A belt-driven carriage grips its belt between two jaws under its plate. Design the inner jaw, the one that meets the teeth; 600 a year, two a machine.

The belt is 15 mm wide and stands on edge. Its round teeth are at 3 mm pitch, 1.17 mm high and 1.76 mm wide at the root. The other jaw is a yoke over both belt and inner jaw. Measured from the land between the belt's teeth, one leg stands 1.08 mm behind and backs the belt, which is 1.23 mm thick there. The other leg's inner face is 10.17 mm in front at the yoke's roof, and leans away from the belt by 10 degrees going down. The legs are 14.5 mm deep and 22 mm long.

Two M3 screws come down through plate and roof, 12 mm apart and 5.67 mm from the land. The grip must hold 125 N in both directions without play, and must open so that the carriage can be lowered over an endless belt.

Since the yoke's leg leans by 10 degrees, the jaw is made as a wedge. Its two screws draw it up the slope, and each millimetre of rise moves it 0.18 mm toward the belt. Let down, it loosens its grip, so the teeth can slide along its gaps as the carriage is lowered. Fully up, it lies on the roof and squeezes the belt's back from 1.23 to 1.08 mm, so the grip is set by the parts and not by feel.

It is milled from 6061-T6 plate, 22 mm long and 14.5 mm high. Seven straight gaps, 1.6 mm wide and 1.3 mm deep, take the teeth. They are narrower than the 1.76 mm tooth root, which removes the play, and deeper than the 1.17 mm teeth, so the belt's land still bears. A small end mill cuts them in straight passes, open at both ends. At 125 N each tooth carries about 18 N.

The M3 threads are 10 mm deep and leave about 2.9 mm of metal to the bottom of the gaps.

The part in FreeCAD (millimetres):

```python
"""Toothed jaw. A wedge: its screws draw it up the backing jaw's ramp, into the belt's teeth, until it lies on the roof.

x runs along the belt. y = 0 is midway between the belt's two runs, with the land at y = 9.17.
z = 0 is the underside of the carriage's plate; the roof is 3 mm thick, so the jaw's top is at z = -3.
"""

import math
import FreeCAD as App
import Part
from FreeCAD import Vector

PITCH = {3: 0.5, 4: 0.7, 5: 0.8, 6: 1, 8: 1.25}
BELT_PITCH = 3
BELT_LAND = 9.17
JAW_L = 22
JAW_H = 17.5
JAW_ROOF = 3
JAW_SCREWS = 12
JAW_V = 3.5
RAMP_V = -1
RAMP = 10
RAMP_FOOT_V = RAMP_V - (JAW_H - JAW_ROOF) * math.tan(math.radians(RAMP))
JAW_TEETH = 7
JAW_GAP = (1.6, 1.3)


def tap(points, way, m, depth, blind=False):
    """Tapped holes; a blind one is drilled four pitches deeper."""
    holes = [Part.makeCylinder(m / 2, depth, p, way) for p in points]
    if blind:
        holes += [Part.makeCylinder((m - PITCH[m]) / 2, depth + 4 * PITCH[m], p, way) for p in points]
    return holes


def pair(apart, middle=0):
    return [middle - apart / 2, middle + apart / 2]


def row(count, pitch, middle=0):
    return [middle + (k - (count - 1) / 2) * pitch for k in range(count)]


width, depth = JAW_GAP
profile = [(RAMP_V, -JAW_ROOF), (RAMP_FOOT_V, -JAW_H), (BELT_LAND, -JAW_H), (BELT_LAND, -JAW_ROOF)]
points = [Vector(-JAW_L / 2, y, z) for y, z in profile]
jaw = Part.Face(Part.makePolygon(points + points[:1])).extrude(Vector(JAW_L, 0, 0))
for u in row(JAW_TEETH, BELT_PITCH):
    jaw = jaw.cut(Part.makeBox(width, depth, JAW_H, Vector(u - width / 2, BELT_LAND - depth, -JAW_H)))
screws = [Vector(x, JAW_V, -JAW_ROOF) for x in pair(JAW_SCREWS)]
for hole in tap(screws, Vector(0, 0, -1), 3, 10, blind=True):
    jaw = jaw.cut(hole)

result = jaw.removeSplitter()
Part.show(result)
```
